A toy tank's spring-driven air pump lies in a case split along its bore, and this is the right half, with the gear train on its outer side. From the breech's rear face backward, and from the bore's line, the 20 mm cylinder lies from 18.4 to 45.4 mm; the piston's 20 mm square guide runs behind it to 71 mm, and a 2 mm cross pin at 74.4 mm holds the 7.6 N mainspring; a 20.1 mm sector gear passes through at 53.4 mm, 16.7 mm below, with 2 mm gear pins level with it at 24.4 and 38.4 mm; and the nozzle's 2.8 mm rod slides 13.3 mm below, its 2.9 N spring seated at 29.4 mm, while its 7.4 mm wide yoke comes back to 16.5 mm and its bar's inner face runs 6.9 mm to the left of the bore. Two 2.6 mm breech screws enter 8.8 mm to the right, 7.3 mm above and below, each inside a 5.3 mm cup that stands 1.6 mm back from the breech and centres the case; the other half and a gear cover are screwed on from either side, it gets damp, and we need 50,000 a year.

The forces are small, so ABS with 1.5 mm walls is enough: the cross pin puts half of 7.6 N on this side's ear, about 1.3 MPa. What matters is that everything lines up, so one moulding carries channel, gear pins and breech screws.

The channel is half of a 20.3 mm square. It holds the round cylinder with 0.15 mm to spare at the side and below and 0.24 mm above, and guides the square part of the piston. A small rib just behind the cylinder stops it from sliding back. The rear is open, so that the spring can go in last.

The outer wall spreads into a flange that closes the gear case. A 20.8 mm hole lets the sector gear through, and two deep bosses take the ends of the gear pins. A fork 1.6 mm thick crosses the channel's lower part: it seats the nozzle's spring, guides its rod and carries the cylinder.

It is parted at the flange. The two breech bosses point forward, so a slide forms their tips and pilot holes.

The part in CadQuery (millimetres):

```python
"""Launcher body. The front is toward -y, the right toward -x and up is +z; the bore's line lies at x = 10.5, z = 126.5, and the breech's rear face at y = -28.4."""

import math
import cadquery as cq

WALL = 1.5
DRAFT = 0.6
CORNER_R = WALL / 2
ROOT_R = 0.4
PILOT_D = 2.08
MODULE = 0.5
STAGES = [(10, 40), (14, 42), (10, 50)]
CENTRES = [MODULE * (small + large) / 2 for small, large in STAGES]
LAYERS = [(0.25, 3.25), (3.5, 6.3), (6.6, 10.6)]  # where each stage's wheel lies along the axes
GEAR_PIN_D = 2
SECOND_U, FIRST_U = -CENTRES[2], -CENTRES[2] - CENTRES[1]  # from the output axis
BARREL_PITCH = 21
LOWER_Z = 126.5
BORE_X, BORE_Z = BARREL_PITCH / 2, LOWER_Z
BREECH_Y = -30
BREECH_T = 1.6
MOUNT_D = 5.2
MOUNT_SCREWS = [(BORE_X - 8.8, BORE_Z + 7.3 * v) for v in (1, -1)]
CHANNEL, CHANNEL_FRONT, CHANNEL_REAR = 10.15, -11.5, 45
CYLINDER_L = 27
HEAD_FLANGE = 1.5
SECTOR_TEETH = 18
RACK_DROP = 7.7
SECTOR_Y, GEAR_Z = 25, BORE_Z - RACK_DROP - SECTOR_TEETH / 2
GUIDE_PIN_D = 2
NOZZLE_D = 7.4
TAPPET_Z = 113.2
TAPPET_BAR = 3
TAPPET_ROD = 2.8
SEAT_Y, SEAT_T = 1, 1.6
PLATE_X = BORE_X - CHANNEL - WALL
TRAIN_X = PLATE_X - 0.25 - LAYERS[2][1]
HALF_SCREWS, COVER_SCREWS = [(6, 141.3), (-9.6, 105.5), (41.8, 111.6)], [(-21.6, 107.8), (38.5, 96.5), (20, 141.3)]
SIDE, FRONT = cq.Plane.named("YZ"), cq.Plane.named("XZ")  # sketches in (y, z) rise along +x, those in (x, z) along -y


def slope(degrees):
    return math.tan(math.radians(degrees))


def rect(u0, v0, u1, v1):
    return [(u0, v0), (u1, v0), (u1, v1), (u0, v1)]


def inset(outline, by):
    """The outline with every side moved inward."""
    sides = list(zip(outline, outline[1:] + outline[:1]))
    hand = math.copysign(1, sum(a[0] * b[1] - a[1] * b[0] for a, b in sides))
    normals = [(hand * (a[1] - b[1]) / math.dist(a, b), hand * (b[0] - a[0]) / math.dist(a, b)) for a, b in sides]
    mitres = [(m[0] + n[0], m[1] + n[1], 1 + m[0] * n[0] + m[1] * n[1]) for m, n in zip(normals[-1:] + normals, normals)]
    return [(u + by * du / k, v + by * dv / k) for (u, v), (du, dv, k) in zip(outline, mitres)]


def prism(outline, start, end, draft=DRAFT):
    """An extrusion along x that narrows toward its end."""
    steps = [(start, 0), (end, abs(end - start) * slope(draft))]
    a, b = [[cq.Vector(x, y, z) for y, z in inset(outline, by)] for x, by in steps]
    walls = [[a[k - 1], a[k], b[k], b[k - 1]] for k in range(len(a))]
    faces = [cq.Face.makeFromWires(cq.Wire.makePolygon(corners, close=True)) for corners in (a, b, *walls)]
    return cq.Solid.makeSolid(cq.Shell.makeShell(faces))


def cone(u, v, start, end, d_start, d_end, plane=SIDE):
    foot = plane.toWorldCoords((u, v, start))
    return cq.Solid.makeCone(d_start / 2, d_end / 2, abs(end - start), foot, plane.zDir * math.copysign(1, end - start))


def post(u, v, root, tip, d, plane=SIDE, draft=DRAFT):
    """A drafted boss or core pin, d across at its tip."""
    return cone(u, v, root, tip, d + 2 * abs(tip - root) * slope(draft), d, plane)


def pilot(u, v, mouth, end, plane=SIDE):
    """A cored hole for a thread-forming screw."""
    return cone(u, v, mouth, end, PILOT_D, PILOT_D - 2 * abs(end - mouth) * slope(0.55), plane)


BAR_X = BORE_X + CHANNEL - 0.3 - TAPPET_BAR  # inner face of the nozzle's bar


def about_sector(*corners):
    return [(SECTOR_Y + u, GEAR_Z + v) for u, v in corners]


TRAY_LOW, TRAY_FLOOR, TRAY_TOP = TAPPET_Z - 2.9, BORE_Z - CHANNEL, BORE_Z + CHANNEL
TRAY = [(CHANNEL_FRONT, TRAY_LOW), (SECTOR_Y - 11, TRAY_LOW), *about_sector((-11, -4.6), (-4.6, -11), (4.6, -11), (11, -4.6)), (SECTOR_Y + 11, TRAY_FLOOR),
        (CHANNEL_REAR - 1, TRAY_FLOOR), (CHANNEL_REAR - 1, TRAY_TOP), (CHANNEL_FRONT, TRAY_TOP)]
TRAY_STEPS = [TRAY[1], TRAY[6]]  # the corners that point into the room
COVER_FLANGE = about_sector((-50, -5.4), (-38, -13.4), (-6.5, -15.8), (11, -16.8), (17, -16.8), (17, 7), (-1.5, 35), (-8.5, 35), (-32, 28.6), (-40.4, 24.2), (-43.9, 18), (-50, 1.4))
GUIDE_PIN_Y = CHANNEL_REAR + GUIDE_PIN_D / 2
FLOOR_X = BORE_X - CHANNEL


def room(outline, end):
    """A room with round edges, save at its mouth and its rear end."""

    def is_round(edge):
        middle = edge.Center()
        at_step = any(math.dist((middle.y, middle.z), step) < 0.5 for step in TRAY_STEPS)
        return middle.x < BORE_X - 1 and middle.y < end and not at_step

    return cq.Workplane(obj=prism(inset(outline, -0.09), BORE_X, FLOOR_X)).edges().filter(is_round).fillet(CORNER_R).val()


def launcher_channel():
    """The room inside the half: open at the rear for the spring, and at the front for the nozzle's yoke."""
    rear = CHANNEL_REAR + 6
    window = rect(CHANNEL_FRONT - 4, TRAY_LOW, CHANNEL_FRONT + 1, BORE_Z + NOZZLE_D / 2 + 0.6)
    return cq.Workplane().newObject([
        room(TRAY, CHANNEL_REAR - 1.5),
        room(rect(CHANNEL_REAR - 3, TRAY_FLOOR, rear, TRAY_TOP), rear - 0.5),
        prism(window, BORE_X, BORE_X - NOZZLE_D / 2 - 0.5),
    ])


def launcher_tray():
    """One half of the square channel for cylinder and piston, with its bosses toward the breech and an ear for the cross pin."""
    nose = -BREECH_Y - BREECH_T
    stop = CHANNEL_FRONT + HEAD_FLANGE + CYLINDER_L + 0.1
    ear = [(CHANNEL_REAR, BORE_Z - 7), (GUIDE_PIN_Y + 2.8, BORE_Z - 3), (GUIDE_PIN_Y + 2.8, BORE_Z + 3), (CHANNEL_REAR, BORE_Z + 7)]
    tray = cq.Workplane(obj=prism(inset(TRAY, -WALL - 0.15), PLATE_X, BORE_X)).union(prism(ear, FLOOR_X, PLATE_X, 0))
    for x, z in MOUNT_SCREWS:
        tray = tray.union(post(x, z, -CHANNEL_FRONT + 0.2, nose, MOUNT_D, FRONT))
        tray = tray.union(prism(rect(-nose + 2, z - 2.85, CHANNEL_FRONT - 1, z + 2.85), PLATE_X, x))
    tray = tray.cut(launcher_channel())
    for x, z in MOUNT_SCREWS:
        tray = tray.cut(pilot(x, z, nose, -CHANNEL_FRONT + WALL, FRONT))
    tray = tray.cut(cq.Workplane("YZ", origin=(PLATE_X, GUIDE_PIN_Y, BORE_Z)).circle((GUIDE_PIN_D + 0.06) / 2).extrude(WALL))
    return tray.union(prism(rect(stop, BORE_Z - 4, stop + 1.4, BORE_Z + 4), FLOOR_X - 0.3, FLOOR_X + 0.7, 0))  # the cylinder's rear stop


def lug_web(y, z):
    """Ties a screw lug to the channel's wall."""
    wall = TRAY_TOP + 1 if z > BORE_Z else TRAY_FLOOR - 1 if y > SECTOR_Y else TRAY_LOW - 1
    return rect(y - 2.2, min(z, wall), y + 2.2, max(z, wall))


def seat(low, grow):
    return inset(rect(SEAT_Y, low, SEAT_Y + SEAT_T, TRAY_FLOOR), -grow)


pins, boss_x = [SECTOR_Y + FIRST_U, SECTOR_Y + SECOND_U], BORE_X - 4

body = (
    launcher_tray()
    .union(prism(COVER_FLANGE, PLATE_X, PLATE_X + WALL, 0))
    .union(post(pins[0], GEAR_Z, PLATE_X, TRAIN_X + LAYERS[1][1] + 0.25, 4.6))
)

# round the roots of the outer post and of the tray's lower walls
foot = inset(TRAY, WALL * slope(DRAFT) - WALL - 0.15)
roots = [cq.Vector(PLATE_X, pins[0], GEAR_Z)]
roots += [cq.Vector(FLOOR_X, (a[0] + b[0]) / 2, (a[1] + b[1]) / 2) for a, b in zip(foot[:6], foot[1:7])]
body = body.edges().filter(lambda e: any((e.Center() - root).Length < 0.05 for root in roots)).fillet(ROOT_R)

for y, z in HALF_SCREWS:
    body = body.union(post(y, z, PLATE_X, BORE_X, 5.2)).union(prism(lug_web(y, z), PLATE_X, BORE_X))
for y, z in COVER_SCREWS:
    body = body.union(post(y, z, PLATE_X, boss_x, 5.2))
body = body.union(prism(lug_web(*COVER_SCREWS[2]), PLATE_X, boss_x))
for y in pins:
    body = body.union(post(y, GEAR_Z, PLATE_X + 1, boss_x, 4.6))

# a fork: it seats the nozzle's spring, guides its rod and carries the cylinder
slot = (TAPPET_ROD + 0.35) / 2
body = (
    body.union(prism(seat(TRAY_LOW - 1, 0.11), PLATE_X + 1, BORE_X))
    .union(prism(seat(TRAY_LOW + 0.2, 0), BORE_X, BAR_X - 0.4))
    .cut(prism(rect(SEAT_Y - 3, TAPPET_Z - slot, SEAT_Y + 3, TAPPET_Z + slot), BAR_X, BORE_X - TAPPET_ROD / 2 - 0.1))
)

for y, z in HALF_SCREWS:
    body = body.cut(pilot(y, z, BORE_X, PLATE_X))
for y, z in COVER_SCREWS:
    body = body.cut(pilot(y, z, PLATE_X, boss_x))
body = body.cut(cq.Workplane("YZ", origin=(PLATE_X, SECTOR_Y, GEAR_Z)).circle((SECTOR_TEETH + 2.8) / 2).extrude(WALL))
for y in pins:
    body = body.cut(post(y, GEAR_Z, TRAIN_X, boss_x - 1.1, GEAR_PIN_D + 0.02, draft=0.55))

result = body
```
